The rear of a hot air gun's barrel, a 32 mm tube with a 0.8 mm wall, is closed by this part, and it must come off with a screwdriver when the heater is changed. Between it and the tube's end lies a felt disc, 32 mm across and 3 thick, which seals air at 0.2 bar when it is pressed down to 2.1 mm. One 2.2 mm tapping screw goes into the tube's left side, 6.4 mm ahead of its end. Under the tube, from its end forwards, a welded bracket 23 mm wide rises to 14 mm below the axis. Count on 3,000 a year.

A shallow cup slid over the tube seals the end and needs one screw only. It is drawn from 0.5 mm stainless 304, with a bore of 32.2 mm for an easy slide, and overlaps the tube by about 12 mm.

The corner matters most. The felt is squeezed at its very rim, where the tube's wall presses from 15.2 to 16 mm radius. A usual drawn corner of two thicknesses, 1 mm, would curve away from about 15.1 mm, just under that rim. So the cup is restruck to an inside radius of 0.3 mm.

The side wall is cut away from 12 mm below the axis, which clears the bracket by 2 mm. A short closed rim stays at the floor and covers the felt's edge. Lengthwise it ends only 0.1 mm short of the bracket, so the bracket must be welded flush with the tube's end or a little ahead of it, never standing out behind.

The air pushes with 0.02 x 804 mm² = 16 N, plus the felt's spring. The screw takes that in shear through a 2.4 mm hole.

The part in CadQuery (millimetres):

```python
"""Cap. y runs forward from the cap's back, and the tube's end lies at y = 2.6 (BARREL_BACK); z is up from the tube's axis, and left is -x."""

import cadquery as cq

FOIL = 0.5
GASKET_T = 3
SQUEEZE = 0.9
BARREL_D = 32
BARREL_BACK = FOIL + GASKET_T - SQUEEZE
BARREL_R, CAP_L, CAP_PLAY, CAP_NOTCH_Z = BARREL_D / 2, 14.5, 0.1, -12
CAP_R = BARREL_R + CAP_PLAY + FOIL
CAP_SCREW_Y = 9
CAP_HOLE = 2.4
CAP_CORNER = 0.6  # restruck nearly square

# A drawn cup about y; the inside radius at its floor is CAP_CORNER x FOIL
cap = (
    cq.Workplane("XZ")
    .circle(CAP_R)
    .extrude(-CAP_L)
    .faces("<Y")
    .edges()
    .fillet((CAP_CORNER + 1) * FOIL)
    .faces(">Y")
    .shell(-FOIL)
)

notch = (  # clears the bracket
    cq.Workplane("XY", origin=(0, BARREL_BACK - 0.1 + CAP_L / 2, CAP_NOTCH_Z))
    .rect(BARREL_D, CAP_L)
    .extrude(-BARREL_R)
)

screw_hole = (
    cq.Workplane("YZ", origin=(-CAP_R, CAP_SCREW_Y, 0))
    .circle(CAP_HOLE / 2)
    .extrude(4 * FOIL)
)

result = cap.cut(notch).cut(screw_hole)
```
